This closes the back of a single 16 A outlet and keeps its three terminals in place. Yearly need: 20,000.

Work from the outlet's centre, x to the right and y up as seen from the front, with the body's rear rim as the zero plane. The rim is two joined boxes: x -8.5 to 0.5, y ±17.8; and x -0.5 to 8.5, y -8.6 to 11.3. Bosses of 5.8 mm for 2.9 mm screws stand at x ±10.5, y 0.

The terminals are upright, 15.1 mm long, with their backs 3 mm inside the rim. They centre on x/y -4/-9.05, -4/9.05 and 4/2.55. Plugs push each rearward with up to 15 N. Their tabs, 0.8 mm wide in x and 6.3 mm in y, pass out at -2.1/-13.45, -5.9/13.45 and 2.1/6.95, and end 10.3 mm behind the rim; receptacles need 8 mm of that. 230 V, 45 °C.

Live terminals at 230 V call for an insulating, flame-retardant part, and pushes of 15 N for a stiff one. I mould it in PA6-GF30 V0.

Its outline is the rim's own: two offset boxes and two screw lugs, with nothing standing out beyond the body. The plate is 1.8 mm thick, which leaves 8.5 mm of tab for receptacles that need 8 mm.

One upright rib stands behind each terminal, 13.1 mm long, 1.2 mm wide and 3 mm high, so it meets the terminal's back and takes the plug's push. A single rib is enough because each terminal has only one contact.

Three slots, 6.7 x 1.2 mm, pass the tabs with 0.2 mm to spare all round. Two 3.3 mm holes take the screws. They stand on either side of the terminals, on the outlet's middle line.

The model, in OpenSCAD:

```openscad
// C19 lid. z points to the front; the body's rear rim lies at LID_Z, 22.5 mm behind z = 0.

$fn = 96;

FLANGE = 3;
NOSE_H = 18;
WALL = 1.2;
FLOOR_Z = FLANGE - NOSE_H;
BACK_Z = FLOOR_Z - 1.5;  // the terminals bear here when a plug is drawn
BAR_Z = BACK_Z - 3;  // and here on the lid's ribs when it goes in
LID_Z = BAR_Z - 3;
LID_T = 1.8;
LID_HOLE = 3.3;
BOSS = 5.8;
C19_PINS = [[-4, -6.5], [-4, 6.5], [4, 0]];
C19_FENCE = 9;
C19_SCREWS = [[-10.5, 0], [10.5, 0]];
STRIP = 0.8;
LEAF_SPAN = 3.8;
TAB_W = 6.3;
TAB_Y = LEAF_SPAN / 2;
TERMINAL_ENDS = [-5, 10.1];
TERMINAL_TAB = 6.95;
TERMINAL_TURNS = [-90, 90, 90];  // one for each of C19_PINS
eps = 0.01;

length = TERMINAL_ENDS[1] - TERMINAL_ENDS[0];

// The point (x, y) of a terminal, at each of the seats.
function at_seats(x, y = 0) = [
    for (i = [0 : len(C19_PINS) - 1])
        let (c = cos(TERMINAL_TURNS[i]), s = sin(TERMINAL_TURNS[i]))
            C19_PINS[i] + [x * c - y * s, x * s + y * c]
];

module c19_fence(height) {
    fence_length = length + 4 * WALL;
    linear_extrude(height) {
        for (p = C19_SCREWS)
            translate(p) circle(d = BOSS);
        for (p = at_seats(TERMINAL_ENDS[1] + WALL - fence_length / 2))
            translate(p)
                offset(r = 1)
                    square([C19_FENCE - 2, fence_length - 2], center = true);
    }
}

// the terminals all lie along y
module ribs() {
    translate([0, 0, LID_Z - eps])
        linear_extrude(BAR_Z - LID_Z + eps)
            for (p = at_seats((TERMINAL_ENDS[0] + TERMINAL_ENDS[1]) / 2))
                translate(p)
                    hull()
                        for (side = [-1, 1])
                            translate([0, side * (length - 2 - WALL) / 2])
                                circle(d = WALL);
}

module screw_holes() {
    translate([0, 0, LID_Z - LID_T - eps])
        for (p = C19_SCREWS)
            translate(p) cylinder(h = LID_T + 2 * eps, d = LID_HOLE);
}

module tab_slots() {
    translate([0, 0, LID_Z - LID_T - eps])
        linear_extrude(LID_T + 2 * eps)
            for (p = at_seats(TERMINAL_TAB, TAB_Y))
                translate(p)
                    square([STRIP + 0.4, TAB_W + 0.4], center = true);
}

difference() {
    union() {
        translate([0, 0, LID_Z - LID_T]) c19_fence(LID_T);
        ribs();
    }
    screw_holes();
    tab_slots();
}
```
